This shelf carries a robot's water gear and keeps drips off the battery below. Datum is the body's centre, x forward, y left.

- Covers' inner faces: x = -233.5 and 235, y = ±198.5; rear corners R93.5; front corners cut from (160, 200) to (235, 110).
- Supports, M8 from above: (-105, ±170), (101, ±95).
- Posts pass through: 30 x 20 at (128, ±188.5), 20 x 30 at (-223.5, ±91).
- Two tanks 262 x 165 at (-74, ±84), 100 N each. Straps, M5: x = -158 and 10, y = ±181.5.
- Pumps and valve, M4: x = 101 and 179, y = ±137, -34, 8.
- Bottle holder, M4: (132, 68), (176, 68). Camera, M4: (209, ±70).
- Bulkhead, M5: (82, ±100). Cover bracket below, M4 from above: (222, ±9).
- Grommets for 20 mm holes: (68, ±144), (68, ±171), (-74, ±181), (-129, 179).
- Battery below: 300 x 150 at (-45, 0).

Nuts can't be reached from below. 120 a year.

Standing water and disinfectant rule out bare steel, and paint would be scratched by straps and tanks, so the tray is 3 mm stainless 304. It stays flat: one laser cut gives the outline and all holes, with no bends.

The tanks hang mainly between the rear supports. Taken as a beam 262 mm wide over a 340 mm span, 200 N gives 200 x 340/8 / (262 x 3²/6) = 22 MPa, so 3 mm is ample.

The edge stays at least 1 mm inside the covers, and the post openings are 1 mm larger than the posts. Since no one can hold a nut below, 18 holes are sized for self-clinching nuts: twelve M4 and six M5. The cover bracket gets plain 4.5 mm holes.

Grommets stand proud of the sheet, so water doesn't run down the hoses. Four 8 mm drains near the sides, at x = -30 and 165, let it fall clear of the battery.

The model, in CadQuery:

```python
"""Tray. x and y run from the body's centre, z from the floor."""

import cadquery as cq

REAR, FRONT, HALF, REAR_R = -235, 235, 200, 95
CREASE = 160
FACET_Y = 110
SKIN = 1.5
TRAY_Z = 241
TRAY_T = 3
BAR_W, BAR_T = 30, 20
POST_X, POST_Y = 128, 91  # the battery slides out between the rear posts
POSTS = [(POST_X, -HALF + SKIN + BAR_T / 2, -90), (POST_X, HALF - SKIN - BAR_T / 2, 90), (REAR + SKIN + BAR_T / 2, -POST_Y, 180), (REAR + SKIN + BAR_T / 2, POST_Y, 180)]
PILLARS = [(x, s * y) for x, y in ((-105, 170), (101, 95)) for s in (-1, 1)]
TANK = (262, 165, 268)
TANK_X = -74
TANK_Y = 84
STRAP_SCREW = 15
TANK_STRAPS = (-158, 10)
BULKHEAD_SCREWS = [(82, -100), (82, 100)]
PUMP_X, PUMP_FEET, WATER_PUMPS_Y, VALVE_Y, DOSER_Y, BOTTLE_AT = 140, 78, (-137, 137), -34, 8, (154, 68)
BEZEL_FEET = [(209, -70), (209, 70)]
BROW_BLOCK_SCREWS = [(222, -9), (222, 9)]
WAY_X, WAY_Y, SIDE_WAY_Y, TRAY_WAY = 68, (144, 171), 181, 20
EXHAUST_WAY = (-129, 179)
TRAY_WAYS = [(WAY_X, s * y) for s in (-1, 1) for y in WAY_Y] + [(TANK_X, s * SIDE_WAY_Y) for s in (-1, 1)] + [EXHAUST_WAY]
TRAY_DRAINS = [(x, s * y) for x, y in ((-30, 188), (165, 172)) for s in (-1, 1)]
CLEAR = {2: 2.4, 2.5: 2.9, 3: 3.4, 4: 4.5, 5: 5.5, 6: 6.6, 8: 9, 10: 11}
CLINCH = {3: (4.2, 6.3, 1.5), 4: (5.4, 7.9, 2), 5: (6.4, 8.7, 2)}  # self-clinching nuts: hole, diameter, height


def mirrored(*corners):
    """Corners of an outline that is the same on both sides of y = 0, from those of its left side, rear first."""
    return [(x, -y) for x, y in corners] + list(corners[::-1])


def inside_plate(z, thickness, play):
    side = SKIN + play
    corners = mirrored((REAR + side, HALF - side), (CREASE - side / 2, HALF - side), (FRONT - side, FACET_Y - side / 3))
    return (
        cq.Workplane("XY", origin=(0, 0, z))
        .polyline(corners)
        .close()
        .extrude(thickness)
        .edges("|Z and (not <X)")
        .fillet(6)
        .edges("|Z and <X")
        .fillet(REAR_R - side)
    )


def strap_screws(xs, half):
    return [(x, s * (half + STRAP_SCREW)) for x in xs for s in (-1, 1)]


TANK_HALF = TANK_Y + TANK[1] / 2
PUMP_HOLES = [(PUMP_X + dx * PUMP_FEET / 2, y) for y in (*WATER_PUMPS_Y, VALVE_Y, DOSER_Y) for dx in (-1, 1)]
BOTTLE_HOLES = [(BOTTLE_AT[0] + dx, BOTTLE_AT[1]) for dx in (-22, 22)]
TRAY_NUTS = {4: PUMP_HOLES + BOTTLE_HOLES + BEZEL_FEET, 5: strap_screws(TANK_STRAPS, TANK_HALF) + BULKHEAD_SCREWS}


def make_tray():
    """Carries the tanks and pumps, and keeps drips off the battery: the grommets stand proud, and it drains at its sides."""
    tray = inside_plate(TRAY_Z, TRAY_T, 1)
    for x, y, turn in POSTS:
        post = cq.Workplane("XY").box(BAR_T + 1, BAR_W + 1, TRAY_T, centered=(True, True, False))
        tray = tray.cut(post.rotate((0, 0, 0), (0, 0, 1), turn).translate((x, y, TRAY_Z)))
    tray = tray.faces(">Z").workplane(origin=(0, 0, 0)).pushPoints(PILLARS).hole(CLEAR[8])
    for m, holes in TRAY_NUTS.items():
        tray = tray.pushPoints(holes).hole(CLINCH[m][0])
    return (
        tray.pushPoints(BROW_BLOCK_SCREWS)
        .hole(CLEAR[4])
        .pushPoints(TRAY_WAYS)
        .hole(TRAY_WAY)
        .pushPoints(TRAY_DRAINS)
        .hole(8)
    )


result = make_tray()
```
